In a small drone, a 3.1 g camera unit hangs in notches under the cover, and something must press it gently upward so that it can't drop out in flight or in a bump. Taking the centre of a 5 x 5 mm controller chip's top as datum, the unit's two circuit boards present lower edges 13 mm wide and 0.8 mm thick, one 3.6 mm up and 0.5 mm ahead of the centre, the other 3.2 mm up and 3.6 mm behind it. A motion sensor that must not be touched begins 5 mm behind the centre; 100,000 pads are needed a year, and each has to stay on the chip while the cover is fitted.

The two board edges sit at different heights, so a soft pad suits them better than a moulded support. I cut it from self-adhesive foam strip on a steel-rule die: a plain 9 x 7 mm block, 5 mm thick, with 1 mm corners. The adhesive holds it on the chip during assembly.

Under the front edge it is squeezed from 5 to 3.6 mm, over a quarter, enough to keep pushing without loading the chip hard. The rear edge lies beyond the chip, where the foam can sag and presses less. The 9 mm width reaches under most of each 13 mm edge, which helps to keep the camera from tipping sideways. Stuck 1.1 mm behind the chip's centre, its 7 mm length reaches from 2.4 mm ahead to 4.6 mm behind. It covers both edges and, before it is squeezed, stands 0.4 mm off the motion sensor.

CAD program (build123d, mm):

```python
"""Foam pad."""

from build123d import *

PAD_W = 9.0
PAD_L = 7.0
PAD_T = 5.0
PAD_CORNER = 1.0

with BuildPart() as part:
    with BuildSketch():
        RectangleRounded(PAD_W, PAD_L, PAD_CORNER)
    extrude(amount=PAD_T)

result = part.part
```
